In a direct-drive propeller motor, this is the turning part that carries the magnets outside and the propeller on its end. The datum is the shaft's axis and the face on which the part seats, against a ring on the shaft. The shaft is 17 mm thick with a 5 mm key, and its nut bears 21 mm above the seat. The magnet ring is 168 mm outside, 156 mm inside and 22 mm high, with its top 7 mm below the seat. It turns round a 155 mm stator whose coils end 4.5 mm below the seat. The propeller hub bears 19 mm above the seat, centred by a 36 mm bore, with four M5 screws at ±27 and ±15 mm. Four mounting screws below, 41 mm from the axis, must stay reachable. Torque peaks at 27 N m, thrust at 404 N either way, speed at 2550 rpm. Spray gets in. Yearly need: 480.

Only 0.5 mm separates magnets and stator, so the magnet seat must run true to the shaft. I turn both bores in one chucking, from 6061 bar.

The magnets sit in a 168.06 mm bore under a rim about 2 mm thick; their own ring adds stiffness. A 4 mm disc joins the rim to a 74 mm boss, which lifts the propeller to its height and takes the hub's screws in tapped holes. Torque thus goes straight from magnets to hub. The key only makes the shaft turn along.

Six windows in the disc save weight, let air through and water out, and let a hex key reach the mounting screws. Four 14 mm holes lighten the boss between its threads. A 35.95 mm spigot centres the hub. Milling, tapping and broaching the keyway follow the turning.

The part in CadQuery (millimetres):

```python
"""Motor bell. Its seat on the shaft's ring lies at z = 103, and the propeller's end is up."""

import math
import cadquery as cq


def grid(xs, ys):
    return [(x, y) for x in xs for y in ys]


def both(v):
    return -v, v


def polar(r, degrees):
    return r * math.cos(math.radians(degrees)), r * math.sin(math.radians(degrees))


BEARING_ID = 17
MAGNET_OD = 168
MAGNET_H = 22
MAGNET_Z = 74
BELL_D, BELL_Z, BELL_CEILING, BELL_TOP, BOSS_D, HUB_Z, PILOT_D, BELL_END = 172, 70, 103, 107, 74, 122, 36, 124
BELL_WINDOWS = (38, 75, 21)  # a hex key reaches the motor's screws through them
BOSS_CORES, BOSS_CORE_D = [polar(27, 90 * k) for k in range(4)], 14  # lighten the boss
KEY_W = 5
KEYWAY = 10.8
BELL_OUT = [(BELL_D - 1, BELL_Z), (BELL_D, BELL_Z + 0.5), (BELL_D, BELL_TOP - 5), (BELL_D - 10, BELL_TOP), (BOSS_D + 8, BELL_TOP), (BOSS_D, BELL_TOP + 4),
            (BOSS_D, HUB_Z), (PILOT_D - 0.05, HUB_Z), (PILOT_D - 0.05, BELL_END - 0.5), (PILOT_D - 1, BELL_END)]
BELL_IN = [(MAGNET_OD + 1, BELL_Z), (MAGNET_OD + 0.06, BELL_Z + 1), (MAGNET_OD + 0.06, MAGNET_Z + MAGNET_H), (163, MAGNET_Z + MAGNET_H), (163, BELL_CEILING - 3),
           (157, BELL_CEILING), (BEARING_ID + 1, BELL_CEILING), (BEARING_ID, BELL_CEILING + 0.5), (BEARING_ID, BELL_END)]
PIVOT_R = 56
POST_D = 10
ROOT_W = 48
POSTS = grid(both(PIVOT_R - ROOT_W / 2 - POST_D / 2), both(15))  # the hub's four screws


def level(z):
    return cq.Workplane("XY", origin=(0, 0, z))


def turned(outer, inner):
    """A turned piece; outlines are (diameter, z)."""
    points = [(d / 2, z) for d, z in [*outer, *reversed(inner)]]
    return cq.Workplane("XZ").polyline(points).close().revolve(360, (0, 0, 0), (0, 1, 0))


def window(z, inner, outer, half_angle, height, radius):
    """A sector window with round corners."""
    return (
        level(z)
        .moveTo(*polar(inner, -half_angle))
        .lineTo(*polar(outer, -half_angle))
        .threePointArc((outer, 0), polar(outer, half_angle))
        .lineTo(*polar(inner, half_angle))
        .threePointArc((inner, 0), polar(inner, -half_angle))
        .close()
        .extrude(height)
        .edges("|Z")
        .fillet(radius)
    )


bell = turned(BELL_OUT, BELL_IN)

opening = window(BELL_CEILING, *BELL_WINDOWS, HUB_Z - BELL_CEILING, 6.5)
for k in range(6):
    bell = bell.cut(opening.rotate((0, 0, 0), (0, 0, 1), 30 + 60 * k))

bell = (
    bell
    .cut(level(BELL_CEILING).pushPoints(POSTS).circle(5 / 2).extrude(HUB_Z - BELL_CEILING))
    .cut(level(BELL_CEILING).pushPoints(BOSS_CORES).circle(BOSS_CORE_D / 2).extrude(HUB_Z - BELL_CEILING))
    .cut(level(BELL_CEILING).box(KEYWAY, KEY_W, BELL_END - BELL_CEILING, centered=(False, True, False)))
)

result = bell
```
